This is the fixed half of a screw gripper on a bench arm, and it guides the moving half. Distances are from the wrist axis; heights are from the part's flat side, which is square to that axis.

- Wrist: takes a wheel 20.6 mm across and 3.2 mm high, with 20 conical notches on a 21 mm circle (35 degree flanks, 4 mm wide at 0.4 mm above the wheel), and a 10 mm clamp screw.
- The moving jaw has a passage 16.2 x 8.0 mm, its corners bevelled 2.6 mm across and 1.9 mm deep, 20 mm long, centred at 29.5 mm and 3.8 mm high. It must stay fully guided up to 35 mm between the jaws' faces.
- The closing screw runs parallel, also at 29.5 mm, 13.8 mm high: 11.6 mm across, flats 7.6 mm apart and parallel to the flat side. A 20.6 mm nut on it pulls against this part with 105 N.
- Pad: 15 x 7 x 1 mm, centred at 77.8 mm, gripping with 30 N. Thick round things should fit behind it.
- 100 a year, no tooling; up to 35 °C.

Bending of the guide settles the shape. At 30 N the pad's 48.3 mm lever gives 1.45 N m, and the screw's 10 mm offset adds 1.05 N m. A 16 x 7.6 mm bar sees about 12 MPa at its bevelled edges. It stands 55 mm out of the face: 35 mm of opening plus the 20 mm passage.

The part is printed in PLA on its flat side, so bar and finger run along the layers. Thick skins carry the bar's bending.

A block 24 mm wide and 20 mm deep joins everything. The screw slides through it with 0.3 mm of play a side, and the nut bears on its underside. The finger tapers from the block to 3.2 mm at the tip, to get between wires. A round relief, 18 mm long and 3 mm deep, lies behind the pad for thick things.

The wrist ear is 24 mm across and 6 mm thick, with a pocket of 20 half cones that wedge in the wheel's notches.

CAD program (CadQuery, mm):

```python
"""Fixed jaw. Wrist eye at the origin, flat back on z = 0."""

from math import radians, sqrt, tan
import cadquery as cq

PLAY = 0.2  # a side, taken off the shaft
EDGE = 0.4  # chamfer on bed edges and lead-ins
FLANK = 35  # of threads and teeth: prints without drooping
JAW_THREAD_D = 12  # the closing screw's
EAR_D = 24
EAR_T = 6
TEETH = 20
POCKET_D = 21
POCKET_DEPTH = 3.2
TOOTH_D = 4  # at the pocket's floor; the teeth are half cones against its wall
TOOTH_H = 2.6
BORE_D = 10.2
BAR_X = -29.5
BLOCK_W = 24
BLOCK_H = 20
BLOCK_T = 22.6
BLOCK_R = 4
BLOCK_TOP = 6
EAR_SLOPE = 3
BAR_W = 16
BAR_T = 7.6
BAR_BEVEL = (2.6, 1.9)  # across and deep; wide, so that the sleeve's roof is a short bridge
BAR_TOP = 61
TIP_X = -85.3
TIP_H = 3.2
FINGER_T = 7
FINGER_BLEND = 4
FINGER_HEEL = 2  # flat beside the block, before the finger's back slopes
RELIEF_L = 18
RELIEF_DEPTH = 3
PAD_L = 15
SCREW_Z = 13.8
SCREW_T = 7.6
BLOCK_FRONT, BLOCK_BACK = BAR_X - BLOCK_W / 2, BAR_X + BLOCK_W / 2


def tooth():
    """A tooth on z = 0."""
    return cq.Solid.makeCone(TOOTH_D / 2, TOOTH_D / 2 - TOOTH_H * tan(radians(FLANK)), TOOTH_H)


def pocket():
    """The room that a toothed pocket and its plain bore take out of an ear whose back is z = 0."""
    floor, bore, rim = EAR_T - POCKET_DEPTH, BORE_D / 2, POCKET_D / 2
    room = (
        cq.Workplane("XZ")
        .polyline([(0, 0), (bore + EDGE, 0), (bore, EDGE), (bore, floor), (rim, floor), (rim, EAR_T - EDGE), (rim + EDGE, EAR_T), (0, EAR_T)])
        .close()
        .revolve(360, (0, 0), (0, 1))
    )
    cone = tooth()
    teeth = (
        cq.Workplane("XY", origin=(0, 0, floor))
        .polarArray(rim, 0, 360, TEETH)
        .eachpoint(lambda loc: cone.moved(loc), useLocalCoordinates=True)
    )
    return room.cut(teeth)


def jaw():
    """A block with its finger. Its face is y = 0; it lies above that, and has its back at z = 0."""
    pad_end = TIP_X + PAD_L
    block = (
        cq.Workplane("XZ")
        .polyline([(TIP_X, 0), (BLOCK_BACK, 0), (BLOCK_BACK, BLOCK_T), (BLOCK_FRONT, BLOCK_T), (BLOCK_FRONT, FINGER_T), (TIP_X, FINGER_T)])
        .close()
        .extrude(-BLOCK_H)
        .edges("|Y and >Z")
        .fillet(BLOCK_R)
        .edges(cq.selectors.NearestToPointSelector((BLOCK_FRONT, BLOCK_H / 2, FINGER_T)))
        .fillet(FINGER_BLEND)
    )
    slope = (
        cq.Workplane("XY")
        .polyline([(TIP_X, TIP_H), (BLOCK_FRONT - FINGER_HEEL, BLOCK_H), (TIP_X, BLOCK_H)])
        .close()
        .extrude(BLOCK_T)
    )
    relief = (
        cq.Workplane("XY")
        .moveTo(pad_end, 0)
        .threePointArc((pad_end + RELIEF_L / 2, RELIEF_DEPTH), (pad_end + RELIEF_L, 0))
        .close()
        .extrude(BLOCK_T)
    )
    return block.cut(slope).cut(relief)


def screw_section(y, grow=0.0):
    """The screw's outline, a circle with two flats, at a height y."""
    r, h = JAW_THREAD_D / 2 - PLAY + grow, SCREW_T / 2 + grow
    w = sqrt(r**2 - h**2)
    return (
        cq.Workplane("XZ", origin=(BAR_X, y, SCREW_Z))
        .moveTo(-w, -h)
        .lineTo(w, -h)
        .threePointArc((r, 0), (w, h))
        .lineTo(-w, h)
        .threePointArc((-r, 0), (-w, -h))
        .close()
        .val()
    )


def passage(section, play):
    """The room for a screw through a jaw's block, with a lead-in at y = 0."""
    steps = ((0, play + EDGE), (EDGE, play), (BLOCK_H, play))
    return cq.Workplane(obj=cq.Solid.makeLoft([section(y, grow) for y, grow in steps], True))


quarter = [(BAR_W / 2, BAR_T / 2 - BAR_BEVEL[1]), (BAR_W / 2 - BAR_BEVEL[0], BAR_T / 2)]
bar = (
    cq.Workplane("XZ", origin=(BAR_X, BLOCK_TOP, BAR_T / 2))
    .polyline(quarter + [(-x, y) for x, y in quarter[::-1]] + [(-x, -y) for x, y in quarter] + [(x, -y) for x, y in quarter[::-1]])
    .close()
    .extrude(BLOCK_TOP - BAR_TOP)
    .faces(">Y")
    .edges()
    .chamfer(EDGE)
)

ear = (
    cq.Workplane("XY")
    .moveTo(0, EAR_D / 2)
    .lineTo(BLOCK_BACK + EAR_SLOPE, EAR_D / 2)
    .lineTo(BLOCK_BACK, BLOCK_TOP)
    .lineTo(BLOCK_BACK, -EAR_D / 2)
    .lineTo(0, -EAR_D / 2)
    .threePointArc((EAR_D / 2, 0), (0, EAR_D / 2))
    .close()
    .extrude(EAR_T)
)

result = (
    jaw()
    .cut(passage(screw_section, 1.5 * PLAY))
    .mirror("XZ", (0, BLOCK_TOP / 2, 0))
    .union(ear)
    .union(bar)
    .cut(pocket())
)
```
